The top of an elbow bearing housing is open after its nut has been set, and needs a removable lid that keeps grinding dust out and lets a fitter grease the bearings from above. The housing is 126 mm outside and 109.97 mm inside, with three M4 threads on a 118 mm circle; the spindle's end turns 7.5 mm below its top face, and the grease nipple has an M6 thread 5.5 mm long. No load acts on the lid apart from knocks, and 60 are made a year.

Dust and grease set the shape here, not strength. A spigot of 109.9 mm reaches 3 mm into the housing and closes the gap, and it still clears the turning spindle by 4.5 mm. The outside matches the housing's 126 mm, so no ledge collects dust.

The lid is 14 mm thick with a 100 mm pocket from below. The pocket gives the grease room above the nut. It leaves a 6 mm roof, just enough for the nipple's full thread in the centre. Three 4.5 mm holes stand over the housing's threads, outside the pocket, where the screws clamp solid metal. The chamfer round the top is only 0.5 mm, which gives the screws' 7 mm heads their full seat. One of 2 mm would cut 0.25 mm into the holes, and the heads would hang 1.5 mm over its edge.

It is turned from S235, then drilled and painted. The spigot is masked and stays bare, since a coat of 0.06 mm a side would use up its 0.07 mm of play in the housing. At this number a pressed lid would never repay its tool.

The part in CadQuery (millimetres):

```python
"""Elbow cap."""

import math
import cadquery as cq

CLEAR = {4: 4.5, 5: 5.5, 6: 6.6, 8: 9, 10: 11, 12: 13.5, 16: 18}


def circle_of(diameter, count, start=0):
    return [(diameter / 2 * math.cos(a), diameter / 2 * math.sin(a)) for a in (math.radians(start + 360 * k / count) for k in range(count))]


B30212_OD = 110
A3_HOUSING_D = 126
ELBOW_CAP_T = 14
ELBOW_CAP_POCKET = [(100, -3), (100, 8)]
ELBOW_CAP_HOLES = circle_of(118, 3, 0)
ELBOW_CAP = [(B30212_OD - 1.1, -3), (B30212_OD - 0.1, -2.5), (B30212_OD - 0.1, 0), (A3_HOUSING_D, 0), (A3_HOUSING_D, ELBOW_CAP_T - 0.5), (A3_HOUSING_D - 1, ELBOW_CAP_T)]  # the small chamfer leaves the screws' heads their full seat


def turned(outside, inside):
    return (
        cq.Workplane("XZ")
        .polyline([(d / 2, z) for d, z in outside + inside[::-1]])
        .close()
        .revolve(360, (0, 0, 0), (0, 1, 0))
    )


cap = turned(ELBOW_CAP, [*ELBOW_CAP_POCKET, (0, ELBOW_CAP_POCKET[1][1]), (0, ELBOW_CAP_T)])
cap = cap.faces(">Z").workplane(origin=(0, 0, ELBOW_CAP_T)).pushPoints(ELBOW_CAP_HOLES).hole(CLEAR[4])
cap = cap.faces(">Z").workplane(origin=(0, 0, ELBOW_CAP_T)).hole(6)  # for the grease nipple

result = cap
```
